A bullet camera held by one screw would swing round in wind or when knocked, so this stud stands in a locating hole in its foot, 5.2 mm wide and 7 mm deep, at least 20 mm from the screw. It comes up through a 4.9 mm hole in a 1.2 mm steel plate, and under the plate there are 3.1 mm to a drum that the plate swings round. The load is a light push sideways, the place is an outside wall, the plate is painted with the stud in it, and 30,000 are needed a year.

The stud mustn't come out with the camera or fall into the drum's gap, so it gets a head below the plate and is welded there before painting.

It is cut from low-carbon wire and headed in one blow: no chips, and a steel that welds well to the plate.

The shank is 4.8 mm across, which fills the plate's hole closely and leaves 0.2 mm a side in the camera's hole for paint. It stands 5.5 mm above the plate, so it can't reach the bottom of the 7 mm hole and hold the camera off its seat. A 0.3 mm chamfer at the tip helps the camera on.

The head is 7.5 mm across and 1.5 mm high. That gives a ring 1.3 mm wide against the plate for the weld, and leaves 1.6 mm to the drum.

The model, in CadQuery:

```python
"""Stud. Keeps the camera from turning on its screw; its head is welded under the plate."""

import cadquery as cq

LEAD_IN = 0.3
SHEET = 1.21
STUD_D = 4.8
STUD_H = 5.5
STUD_HEAD = (7.5, 1.5)

(head_d, head_h), r, top = STUD_HEAD, STUD_D / 2, SHEET + STUD_H

# (radius, z) corners
stud_profile = [
    (0, -head_h),
    (head_d / 2 - LEAD_IN, -head_h),
    (head_d / 2, LEAD_IN - head_h),
    (head_d / 2, 0),
    (r, 0),
    (r, top - LEAD_IN),
    (r - LEAD_IN, top),
    (0, top),
]

result = cq.Workplane("XZ").polyline(stud_profile).close().revolve(360, (0, 0), (0, 1))
```
